- With the cover of a fused switch open, this part must lock the handle's driver plate at OFF. Shutting the cover frees it; for a test, a finger must be able to hold it free.
- Datum: pivot axis, y away from the driver, z toward the cover.
- Pivot post 11.9 mm, with 4.3 mm between collar and clip.
- Driver: 4 mm plate in the same plane, radius 50, centre at y -43, z -65. Its rim notch has a flat upper face at z -56 and a floor at y -0.5, 8 mm high; the lower face slopes outward at 45 degrees. Toward ON, the notch moves to -z.
- Cover flange: underside at z 25.5 when shut, from y -44 to -10.
- Extension spring, 13 N, pulls toward +y along z 14; its body starts at y 5.2.
- Load: 200 N on the handle at 222 mm gives 200 x 222 / 49 = 906 N at the notch.
- 1,500 a year, indoors.

The pawl works in the driver's own plane, so it is a flat 4 mm plate: S355, laser-cut, tumbled and zinc-plated.

The tooth is 5 mm high at its tip and has 1.5 mm of play above and below in the notch, so it drops in without exact alignment. Its upper face is flat, like the notch's. When someone forces the handle, the driver bears near its rim, about 6 mm outboard of the pivot. That pull draws the tooth further in.

The neck behind the tooth is 11 x 4 mm, its middle about 7 mm from the load. The stress is 906 x 7 / 81 + 906 / 44 = 99 MPa, well inside S355.

A 10 mm wide tail reaches to y -37, under the cover's flange. Shutting the cover presses it down and swings the pawl 11 degrees, which lifts the tooth about 4 mm clear of the rim. A finger on the tail does the same. The spring's ear stands opposite the tooth, with its hole 14 mm from the pivot, so the spring pulls the tooth inward.

CAD program (CadQuery, mm):

```python
"""Pawl. With the cover open its tooth holds the driver at OFF. For a test, a second hand must hold its tail down."""

from math import atan2, degrees, dist
import cadquery as cq


def heading(a, b):
    return degrees(atan2(b[1] - a[1], b[0] - a[0]))


SHEET = 1.5
STRIP = 3
PLATE = 4
DEPTH = 190
TOP = DEPTH - SHEET
SPRING_EYE = 5
SHAFT = (45, 95)
JOURNAL = 12
PAWL_PIVOT, PAWL_SWING, PAWL_EAR, PAWL_TAIL, NOTCH = (88, 160), 11, 14, -32, (42.5, 9)  # the notch's inner corner, from the shaft


def outline(points, radius):
    return cq.Workplane("XY").polyline(points).close().extrude(PLATE).edges("|Z").fillet(radius)


def arm(a, b, width):
    return (
        cq.Workplane("XY")
        .center((a[0] + b[0]) / 2, (a[1] + b[1]) / 2)
        .slot2D(dist(a, b) + width, width, heading(a, b))
        .extrude(PLATE)
    )


y, z = SHAFT[0] + NOTCH[0] - PAWL_PIVOT[0], SHAFT[1] + NOTCH[1] - PAWL_PIVOT[1] - 1.5
pawl = (
    outline([(-9, 0), (y + 8, z + 14), (y + 8, z), (y, z), (y, z - 5), (y + 8, z - 12), (y + 19, z - 12), (y + 19, z + 16), (9, 0)], 1)
    .rotate((0, 0, 0), (0, 0, 1), PAWL_SWING)
    .union(cq.Workplane("XY").circle(24 / 2).extrude(PLATE))
    .union(arm((0, 0), (PAWL_TAIL, TOP - STRIP - 10 / 2 - PAWL_PIVOT[1]), 10))
    .union(arm((0, 0), (0, PAWL_EAR + 3), 2 * SPRING_EYE))
    .faces(">Z")
    .workplane(origin=(0, 0, PLATE))
    .hole(JOURNAL + 0.2)
    .pushPoints([(0, PAWL_EAR)])
    .hole(3)
)

result = pawl
```
